- Closes the top of a robot's control cabinet that rides on a carriage.
- Cabinet: 450 × 600 mm outside. Datum: the upper edges of its walls, 2 mm sheet, all level. The fourth side is a doorway with a rail across its top; the rail's face lies 2 mm inside the outline, for the door's gasket, and its upper edge 0.6 mm over the datum.
- The roof is joined to walls and rail for good.
- The fan keeps the cabinet slightly over the shop's pressure, so the roof must be tight.
- Spatter, grinding dust and dropped wire ends land on it; they shouldn't gather along the edges.
- It carries nothing, but shouldn't drum or dent when someone leans on it.
- 100 a year.

A flat sheet would close the box but leave a soft edge where dust lies. This roof has all four edges folded down by 45°, 25 mm out and 25 mm down, so it ends on the walls' outline and dirt slides off. The folds also stiffen the middle, which is about 397 × 547 mm flat.

The sheet is 2 mm DC01, the same thickness as the walls, so the welds see equal metal on both sides. DC01 is soft enough for the 2 mm inner bend radius. The blank is laser-cut and takes four bends. The ends of the skirts are cut so that neighbours come close at the corners: on the inside, the slot between them narrows from 2 mm at the bends to 0.8 mm at the lower edge. It is closed by welding with filler wire.

There are no holes: whatever lands on top has no way in, and the fan's pressure isn't lost.

CAD program (CadQuery, mm):

```python
"""Controller roof. Its top is z = 0, so the walls' upper edges lie at z = -26.4; the doorway is on the +y side."""

import math
import cadquery as cq

l, w = 450, 600
t, r, drop = 2, 2, 25

setback = (r + t) * math.tan(math.radians(22.5))
flat = [size / 2 - drop - setback for size in (l, w)]
slope, spread = drop * math.sqrt(2) - setback, drop + setback - t

lid = cq.Workplane("XY", origin=(0, 0, -t)).rect(2 * flat[0], 2 * flat[1]).extrude(t)
for k in range(4):
    out, along = flat[k % 2], flat[1 - k % 2]
    hinge = (out, 0, -r - t)
    bend = (
        cq.Workplane("YZ", origin=hinge)
        .moveTo(0, r + t / 2)
        .rect(2 * along, t)
        .revolve(45, (0, 0, 0), (1, 0, 0))
    )
    skirt = (
        cq.Workplane(cq.Plane(origin=hinge, xDir=(1, 0, -1), normal=(1, 0, 1)))
        .workplane(offset=r)
        .polyline([(0, -along), (slope, -along - spread), (slope, along + spread), (0, along)])
        .close()
        .extrude(t)
    )
    lid = lid.union(bend.union(skirt).rotate((0, 0, 0), (0, 0, 1), 90 * k))

result = lid
```
